Behind the coils of a flameproof motor, a plug must stand ready for a socket that arrives with the rear housing. This part holds the plug and keeps loose wires off the metal.

Datum: the rear rim of the stator's end cap, z rearward, x across.

- End cap: a ring 68.7 outside and 65.1 inside at its rim, leaning 1° wider toward the stack, with a notch 2.8 mm wide at the rim, 15° from straight up toward -x.
- Housing bore round it: 73.
- From z 8 the rear housing's 64 mm mouth surrounds the part.
- A bearing of 32 mm passes through the middle.
- Plug: body 22 x 6.2, centred 22.5 above the axis, ears seated at z 18. It arrives already wired. Two 2.9 x 9.5 tapping screws at x ±16 go through 2 mm ears.
- Coil leads need the space up to z 9.
- Resin impregnation, then about 100 °C in service.
- 1,500 a year.

Heat, resin and electrical insulation point to PPS-GF40, and the stepped shape with screw bosses to injection moulding.

The part is a stepped cup. Its 71.8 mm skirt reaches 2 mm over the end cap and centres on it. A tongue in the skirt enters the cap's notch, so the plug can stand in only one place. At z 7.3 the cup steps in to 62.6 mm, just before the rear housing's mouth slides over it. The closed wall keeps wires out of the joint as the housing comes on.

A 2 mm deck at z 18 carries the plug. Its 36 mm opening lets the bearing through with 2 mm all round. A 22.2 mm wide slot runs from that opening to the plug's place, so the wired plug slides in from the middle and no lead has to be threaded.

Under the deck two 6.2 mm bosses with 2.45 mm holes give the screws their full grip. The wall above the step is 1.7 mm thick, and the walls lean 1° for the tool.

The model, in CadQuery:

```python
"""Plug carrier. A stepped cup on the rear end cap, z = 0 on its rim, y pointing down: it holds the winding's plug, and keeps the wires off the housing and the flame joint."""

import math
import cadquery as cq

DRAFT = 1
LONG_DRAFT = 0.7
SLOTS = 12
SLOT_ANGLE = 360 / SLOTS
CAP_D = 69
CAP_BORE = 64.8
CLOCK_TURN = -3.5 * SLOT_ANGLE
CLOCK_W = 2
CLOCK_PLAY = 0.2
DECK_H, DECK_T, DECK_BORE = 18, 2, 36  # the plug carrier's deck over the end cap; the rear bearing passes it
LINK_Y = 22.5
LINK_SCREW_X = 16
LINK_NOSE = (22, 6.2)
MOUTH_D = 64
BOSS_D, BOSS_H, PILOT_HOLE = 6.2, 7.5, 2.45


def tan(degrees):
    return math.tan(math.radians(degrees))


def rounded_outline(points):
    """A face inside (x, y) and (x, y, corner radius) points."""
    corners = [p[:2] for p in points]
    outline = cq.Sketch().polygon(corners + corners[:1])
    for x, y, radius in (p for p in points if len(p) == 3):
        outline.reset().vertices(cq.selectors.NearestToPointSelector((x, y, 0))).fillet(radius)
    return outline.reset()


def lathe_section(outline):
    """Half section inside (diameter, z) and (diameter, z, corner radius) points, to be revolved."""
    return cq.Workplane("XZ").placeSketch(rounded_outline([(d / 2, *rest) for d, *rest in outline]))


LINK_SCREWS = [(side * LINK_SCREW_X, LINK_Y) for side in (-1, 1)]
SKIRT_D, SKIRT_L, STEP_H, STEP_T, TUBE_D, TUBE_T = 71.8, 2, 7.3, 1.7, MOUTH_D - 1.4, 1.7
DECK_SCREWS = [(x, -y) for x, y in LINK_SCREWS]

lean, under = 2 * tan(DRAFT), DECK_H - DECK_T
tube_bore, ledge = TUBE_D - 2 * TUBE_T, (CAP_D + CAP_BORE) / 2

cup = lathe_section([
    (SKIRT_D, -SKIRT_L), (SKIRT_D - lean * (STEP_H + SKIRT_L), STEP_H, 2), (TUBE_D, STEP_H, 0.5),
    (TUBE_D - lean * (DECK_H - STEP_H), DECK_H, 1), (DECK_BORE, DECK_H), (DECK_BORE + lean * DECK_T, under),
    (tube_bore - lean * (under - STEP_H), under, 0.5), (tube_bore, STEP_H - STEP_T, 1), (ledge, STEP_H - STEP_T, 0.5),
    (ledge + lean * STEP_H, 0), (CAP_D - lean * SKIRT_L, 0), (CAP_D, -SKIRT_L),
]).revolve(360, (0, 0, 0), (0, 1, 0))

tongue = (
    cq.Workplane("XY")
    .polarArray(ledge / 2 + 0.3, CLOCK_TURN, 360, 1)
    .rect((SKIRT_D - ledge) / 2 - 0.8, CLOCK_W + 2.5 * CLOCK_PLAY, centered=(False, True))
    .extrude(-SKIRT_L, taper=DRAFT)
)

bosses = (
    cq.Workplane("XY", origin=(0, 0, under + DECK_T / 2))
    .pushPoints(DECK_SCREWS)
    .circle(BOSS_D / 2)
    .extrude(DECK_T / 2 - BOSS_H - 0.5, taper=DRAFT)
)

# the wired plug slides in from the middle
plug_opening = (
    cq.Workplane("XY", origin=(0, -LINK_Y / 2, DECK_H))
    .placeSketch(cq.Sketch().rect(LINK_NOSE[0] + 0.2, LINK_Y + LINK_NOSE[1] + 0.2).vertices().fillet(0.5).reset())
    .extrude(-DECK_T, taper=-DRAFT)
)

pilot_holes = (
    cq.Workplane("XY", origin=(0, 0, DECK_H))
    .pushPoints(DECK_SCREWS)
    .circle(PILOT_HOLE / 2)
    .extrude(-BOSS_H - 0.5, taper=LONG_DRAFT)
)

result = cup.union(tongue).union(bosses).cut(plug_opening).cut(pilot_holes)
```
